This is the fixed base of a ceiling camera's pan-tilt drive; it carries the other 1.1 kg in a damp 190 mm round housing. Sizes are from the pan axis and the part's underside, with the drive camera up; in service it hangs from its studs, camera down. A spindle stands on top: 16 mm pilot, three M3 screws at 14 mm radius (30, 150, 270°), heads flush underneath. A slip ring's three M3 screws pass up between them. A stepper hangs below at x = −57.7: 22 mm pilot, M3 on a 31 mm square, sliding 1.5 mm toward the axis and 0.8 away.

Four M3 studs point outward from faces at y = ±45, 9 mm up, at x = ±43 on the −y side and at 43 and −47 on the other. Posts of 4.2 mm stand at (−46, ±27.5), (60.5, ±30), (±12, 39) and (39.5, ±18). A wide arm turns 21.5 mm up. We need 4,000 a year.

Nearly every interface lies in one plane, and only the four outward studs need upright faces. One sheet with bent lugs gives both without a die: 5052 aluminium, laser cut, bent and anodised against the damp.

The sheet is 3 mm thick. The countersinks for the spindle's screws go 1.7 mm deep and leave 1.3 mm of straight hole; a 2 mm sheet would leave 0.3. The inside bend radius is also 3 mm, and reliefs 3 mm wide beside the lugs keep the bends from tearing into the plate. The lugs' stud holes start only 1.5 mm above the bend, which would pull them oval if they were cut in the flat, and a clinched stud needs a round hole. So they are left out of the laser cutting and drilled to 3 mm in a jig after bending, before the plate is anodised. That is four drilled holes a plate, or 16,000 a year. The model shows the finished plate, holes included, and a comment there keeps them out of the flat pattern.

The lugs are 15 mm high, which clears the turning arm by 6.5 mm. The far left lug stands 4 mm further out with its stud. Slots for the motor's pilot and screws give its full 2.3 mm of travel. The left end narrows to a nose over the motor, so the farthest corner is 80.5 mm from the axis, inside the housing's 95. Two plain tabs stand at y = ±60.

CAD program (CadQuery, mm):

```python
"""Base plate."""

import math
import cadquery as cq

M3_CLEAR = 3.4
COUNTERSINK = 6.8
STANDOFF_D = 4.2
STUD_D = 3
CUT_PLAY = 0.5
BELT_PITCH = 2.032
BELT_TEETH = 120
PAN_TEETH, PAN_PINION_TEETH = 90, 30


def pitch_radius(teeth):
    return teeth * BELT_PITCH / math.tau


def belt_centres(big, small):
    """The distance between two pulleys at which the belt is taut."""
    step, centres = pitch_radius(big) - pitch_radius(small), BELT_TEETH * BELT_PITCH / 3
    for _ in range(20):
        lean = math.asin(step / centres)
        centres = ((BELT_TEETH - (big + small) / 2) * BELT_PITCH - 2 * lean * step) / (2 * math.cos(lean))
    return centres


PAN_CENTRES = belt_centres(PAN_TEETH, PAN_PINION_TEETH)
MOTOR_SQUARE = 31
MOTOR_PILOT = 22
MOTOR_HOLES = [(x * MOTOR_SQUARE / 2, y * MOTOR_SQUARE / 2) for x in (-1, 1) for y in (-1, 1)]
TENSION = 0.8  # how far a motor can be drawn beyond the taut place; each belt is set to 15 N a run
PAN_SLACK = 1.5
PLATE_T = 3
PLATE_BEND_R = 3
PLATE_LEFT, PLATE_RIGHT, PLATE_EDGE = -78, 66.5, 49
NOSE_HALF, NOSE_ROOT = 20, -57
LUG_Y, LUG_H = 45, 15
LUGS = [(-51, -34), (35, PLATE_RIGHT)]
KEY_SHIFT = 4  # the far left lug and its stud stand so much further out: the drive enters its housing one way round only
TAB_Y, TAB_H, TAB_HALF = 60, 12.5, 12.5
RELIEF = 3
GUIDE_X, GUIDE_Z = 43, 9
HOST_SOCKET, HOST_POST_X = (0, 39), 12  # the housing's connector stands between two posts of its own
BOARD_POSTS = [(x, side * y) for x, y in ((-46, 27.5), (60.5, 30)) for side in (-1, 1)]
BOARD_POSTS += [(HOST_SOCKET[0] + side * HOST_POST_X, HOST_SOCKET[1]) for side in (-1, 1)]
SENSOR_X = 39.5
SENSOR_POST_Y = 18
SPINDLE_PILOT = 16
SPINDLE_SCREW_R, SPINDLE_SCREW_ANGLES, RING_SCREW_ANGLES = 14, (30, 150, 270), (90, 210, 330)


def polar(radius, angle):
    return radius * math.cos(math.radians(angle)), radius * math.sin(math.radians(angle))


SPINDLE_SPOTS = [polar(SPINDLE_SCREW_R, a) for a in SPINDLE_SCREW_ANGLES]
RING_SPOTS = [polar(SPINDLE_SCREW_R, a) for a in RING_SCREW_ANGLES]
LUG_SHIFTS = {-1: 0, 1: KEY_SHIFT}  # of the left lug, on the near and the far side
GUIDE_XS = {side: (-GUIDE_X - shift, GUIDE_X) for side, shift in LUG_SHIFTS.items()}


def flange(at, t, inner, start, end, height, rounds):
    """A flange bent up from a sheet on z = 0, its outer face at y = at. It runs from start to end along x."""
    way, fold = math.copysign(1, at), t + inner
    bend, lean = at - way * fold, math.sqrt(0.5)
    return (
        cq.Workplane("YZ", origin=(start, 0, 0))
        .moveTo(bend, 0)
        .threePointArc((bend + way * fold * lean, fold - fold * lean), (at, fold))
        .lineTo(at, height)
        .lineTo(at - way * t, height)
        .lineTo(at - way * t, fold)
        .threePointArc((bend + way * inner * lean, fold - inner * lean), (bend, t))
        .close()
        .extrude(end - start)
        .edges("|Y and >Z")
        .fillet(rounds)
    )


fold = PLATE_T + PLATE_BEND_R
root, tab_root = LUG_Y - fold, TAB_Y - fold
lugs = {side: [tuple(x - shift for x in LUGS[0]), LUGS[1]] for side, shift in LUG_SHIFTS.items()}


def edge(side):
    left, right = lugs[side][0][1] + RELIEF, lugs[side][1][0] - RELIEF
    corners = [(PLATE_RIGHT, root), (right, root), (right, PLATE_EDGE), (TAB_HALF, PLATE_EDGE), (TAB_HALF, tab_root),
               (-TAB_HALF, tab_root), (-TAB_HALF, PLATE_EDGE), (left, PLATE_EDGE), (left, root), (NOSE_ROOT, root), (PLATE_LEFT, NOSE_HALF)]
    return [(x, side * y) for x, y in corners]


reliefs = [(x, side * root) for side, (left, right) in lugs.items() for x in (left[1] + RELIEF / 2, right[0] - RELIEF / 2)]
posts = BOARD_POSTS + [(SENSOR_X, -SENSOR_POST_Y), (SENSOR_X, SENSOR_POST_Y)]

plate = (
    cq.Workplane("XY")
    .polyline(edge(1) + edge(-1)[::-1])
    .close()
    .extrude(PLATE_T)
    # bend reliefs
    .pushPoints(reliefs)
    .slot2D(2 * RELIEF, RELIEF, 90)
    .cutBlind(PLATE_T)
    .pushPoints([(0, 0)])
    .circle((SPINDLE_PILOT + CUT_PLAY) / 2)
    .cutBlind(PLATE_T)
    .pushPoints(RING_SPOTS)
    .circle(M3_CLEAR / 2)
    .cutBlind(PLATE_T)
    .pushPoints(posts)
    .circle(STANDOFF_D / 2)
    .cutBlind(PLATE_T)
)

# the motor slides to tension the belt
motor_x, travel = -PAN_CENTRES + (PAN_SLACK - TENSION) / 2, PAN_SLACK + TENSION
for d, spots in ((MOTOR_PILOT + CUT_PLAY, [(0, 0)]), (M3_CLEAR, MOTOR_HOLES)):
    plate = plate.pushPoints([(motor_x + x, y) for x, y in spots]).slot2D(travel + d, d).cutBlind(PLATE_T)

# the spindle's screws are countersunk from below, where the workplane's y runs the other way
underside = cq.Workplane(cq.Plane(origin=(0, 0, 0), xDir=(1, 0, 0), normal=(0, 0, -1)))
plate = (
    plate.copyWorkplane(underside)
    .pushPoints([(x, -y) for x, y in SPINDLE_SPOTS])
    .cskHole(M3_CLEAR, COUNTERSINK, 90, PLATE_T)
)

for side in (-1, 1):
    for (start, end), x in zip(lugs[side], GUIDE_XS[side]):  # leave the stud holes out of the flat pattern: they are drilled after bending
        stud_hole = cq.Workplane("XZ", origin=(x, side * LUG_Y, GUIDE_Z)).circle(STUD_D / 2).extrude(side * PLATE_T)
        plate = plate.union(flange(side * LUG_Y, PLATE_T, PLATE_BEND_R, start, end, LUG_H, 1).cut(stud_hole))
    plate = plate.union(flange(side * TAB_Y, PLATE_T, PLATE_BEND_R, -TAB_HALF, TAB_HALF, TAB_H, 1.5))

result = plate
```
